This holder carries the right-hand end stop of a rotary drive and can be moved round the shaft to set the swing. With the origin on the shaft axis, z = 0 on the flat face it slides on: an M10x1 stop sleeve runs along y at x 28, z 7.8, and its nose at y 8.5 takes 320 N in +y, at up to x 31. A 13 mm lock nut jams on the rear end. The face has a ring-shaped slot between radii 19.5 and 25 mm; an M5x20 screw at 22.25 mm radius pulls on a clamp piece 3.5 mm below the face with 7.5 kN. The screw's head, 8.5 mm wide and 5 mm high, may not stand out. Above the face, stay behind y 8.5, outside 14 mm radius and below z 16. The holder must not twist in the slot. It sits in open shop air; 4,000 are made a year.

A curved inner face, a round barrel and a pocket would take long to mill from bar. Investment casting in stainless steel 304 gives the outside; the lugs, holes and thread are machined.

The body is 15.5 mm high and holds the sleeve over 13 mm of thread. The screw sits at 41° from the x axis, up to 14.2 mm beside the load, so 320 N tries to twist the holder with 4.5 N m. Two lugs under the body take this. They reach 3 mm into the slot with 0.03 mm of play a side and together span 43° round the shaft.

Against sliding, 7.5 kN with oiled friction of 0.1 at 22.25 mm holds 16.7 N m on the holder's face alone; the sleeve brings 320 × 31 mm = 10 N m.

An L-shaped pocket, 4.5 mm deep, removes metal between the screw's boss, the barrel and the outer walls. The screw's head sinks into a 5 mm counterbore.

The model, in CadQuery:

```python
"""Right holder."""

from math import cos, radians, sin, sqrt, tan
import cadquery as cq

CLEARANCE = {4: 4.5, 5: 5.5}
DRILL_POINT = 140
BOSS_D = 39
RING_BORE = 50
HOLDER_H, HOLDER_FRONT, HOLDER_BACK, HOLDER_END, HOLDER_BULGE = 15.5, 9.4, 22.4, 35, 1.3
HOLDER_INNER_R, HOLDER_FLANK, HOLDER_HEEL, HOLDER_BELLY, HOLDER_BELLY_END = 15.6, 54.5, 38.5, 9, 22
HOLDER_WALL, HOLDER_ROUND, BARREL_D = 1.2, 0.5, 13  # the barrel round the sleeve is the pocket's floor
POCKET_START, POCKET_END, POCKET_H, PAD_START, PAD_BACK = 16.7, 29.7, 4.5, 24.7, 19.1
GROOVE_X, GROOVE_W, GROOVE_H = 31.7, 2, 0.5
DIMPLE_Y, DIMPLE_D, DIMPLE_H = 15.3, 2.5, 0.7
CLAMP_M = 5
CLAMP_ANGLE = 41
CLAMP_SEAT_D = 9
CLAMP_SEAT_H = 5
CLAMP_BOSS_D = 10.8
SLOT_R = (BOSS_D + RING_BORE) / 4
LUG_H, LUG_PLAY, LUG_GAP, TOE_ANGLE = 3, 0.03, 9, 11.5  # two lugs run in the slot, from so many degrees beside the screw; the front one reaches on to its toe
SLEEVE_M = 10
SLEEVE_X = 28
SLEEVE_Z = 7.8
SLEEVE_SINK = 10.4


def polar(radius, angle):
    return radius * cos(radians(angle)), radius * sin(radians(angle))


def point_length(d, angle=DRILL_POINT):
    return d / 2 / tan(radians(angle / 2))


def sector(inner, outer, start, end):
    """A piece of a ring about the origin, between two angles."""
    middle = (start + end) / 2
    return (
        cq.Workplane("XY")
        .moveTo(*polar(inner, start))
        .lineTo(*polar(outer, start))
        .threePointArc(polar(outer, middle), polar(outer, end))
        .lineTo(*polar(inner, end))
        .threePointArc(polar(inner, middle), polar(inner, start))
        .close()
    )


CLAMP_XY = polar(SLOT_R, CLAMP_ANGLE)


def holder_pocket():
    """The room of the pocket, round the screw's boss and above the barrel."""
    front, back = HOLDER_FRONT + HOLDER_WALL, HOLDER_BACK - HOLDER_WALL
    (x, y), r = CLAMP_XY, CLAMP_BOSS_D / 2
    boss_front = (x + sqrt(r**2 - (front - y) ** 2), front)
    boss_back = (POCKET_START, y + sqrt(r**2 - (POCKET_START - x) ** 2))
    barrel = (
        cq.Workplane("XZ", origin=(SLEEVE_X, 0, SLEEVE_Z))
        .circle(BARREL_D / 2)
        .extrude(-HOLDER_BACK)
    )
    return (
        cq.Workplane("XY", origin=(0, 0, HOLDER_H))
        .moveTo(*boss_front)
        .lineTo(PAD_START, front)
        .lineTo(PAD_START, PAD_BACK)
        .lineTo(POCKET_END, PAD_BACK)
        .lineTo(POCKET_END, back)
        .lineTo(POCKET_START, back)
        .lineTo(*boss_back)
        .threePointArc((x + r, y), boss_front)
        .close()
        .extrude(-POCKET_H)
        .edges("|Z")
        .fillet(HOLDER_ROUND)
        .cut(barrel)
    )


def holder_body():
    """The right holder's outside, before its holes."""
    tip, heel = polar(HOLDER_INNER_R, HOLDER_FLANK), polar(HOLDER_INNER_R, HOLDER_HEEL)
    apex, outer = (HOLDER_BACK / tan(radians(HOLDER_FLANK)), HOLDER_BACK), HOLDER_END + 2 * HOLDER_BULGE
    end = (
        cq.Workplane("XZ")
        .moveTo(HOLDER_END, 0)
        .threePointArc((HOLDER_END + HOLDER_BULGE, HOLDER_H / 2), (HOLDER_END, HOLDER_H))
        .lineTo(outer, HOLDER_H)
        .lineTo(outer, 0)
        .close()
        .extrude(-HOLDER_BACK)
    )
    groove = (
        cq.Workplane("XZ", origin=(GROOVE_X, 0, HOLDER_H))
        .polyline([
            (-GROOVE_W / 2 - GROOVE_H, GROOVE_H),
            (-GROOVE_W / 2 + GROOVE_H, -GROOVE_H),
            (GROOVE_W / 2 - GROOVE_H, -GROOVE_H),
            (GROOVE_W / 2 + GROOVE_H, GROOVE_H),
        ])
        .close()
        .extrude(-HOLDER_BACK)
    )
    return (
        cq.Workplane("XY")
        .moveTo(HOLDER_BELLY_END, HOLDER_FRONT)
        .lineTo(outer, HOLDER_FRONT)
        .lineTo(outer, HOLDER_BACK)
        .lineTo(*apex)
        .lineTo(*tip)
        .threePointArc(polar(HOLDER_INNER_R, (HOLDER_FLANK + HOLDER_HEEL) / 2), heel)
        .threePointArc((CLAMP_XY[0], HOLDER_BELLY), (HOLDER_BELLY_END, HOLDER_FRONT))
        .close()
        .extrude(HOLDER_H)
        .cut(end)
        .edges(">Z or >X")  # the top's outline and the two arcs of the bulged end
        .fillet(HOLDER_ROUND)
        .cut(holder_pocket())
        .cut(groove)
    )


def holder_lug(side, play):
    """The lug behind the screw (side 1) or in front of it (side -1)."""
    angles = sorted((CLAMP_ANGLE + side * LUG_GAP, HOLDER_FLANK if side == 1 else TOE_ANGLE))
    return sector(BOSS_D / 2 + play, RING_BORE / 2 - play, *angles).extrude(-LUG_H)


def make_right_holder():
    dimple = (
        cq.Workplane("XZ", origin=(SLEEVE_X, DIMPLE_Y, HOLDER_H))
        .polyline([
            (0, 0),
            (DIMPLE_D / 2, 0),
            (DIMPLE_D / 2, -DIMPLE_H),
            (0, -DIMPLE_H - point_length(DIMPLE_D)),
        ])
        .close()
        .revolve(360, (0, 0, 0), (0, 1, 0))
    )
    holder = holder_body()
    for side in (1, -1):
        holder = holder.union(holder_lug(side, LUG_PLAY))
    return (
        holder
        .copyWorkplane(cq.Workplane("XY", origin=(0, 0, HOLDER_H)))
        .pushPoints([CLAMP_XY])
        .cboreHole(CLEARANCE[CLAMP_M], CLAMP_SEAT_D, CLAMP_SEAT_H)
        .cut(dimple)
        .copyWorkplane(cq.Workplane("ZX", origin=(0, HOLDER_BACK, 0)))
        .pushPoints([(SLEEVE_Z, SLEEVE_X)])
        .cskHole(SLEEVE_M, SLEEVE_SINK, 90)
    )


result = make_right_holder()
```
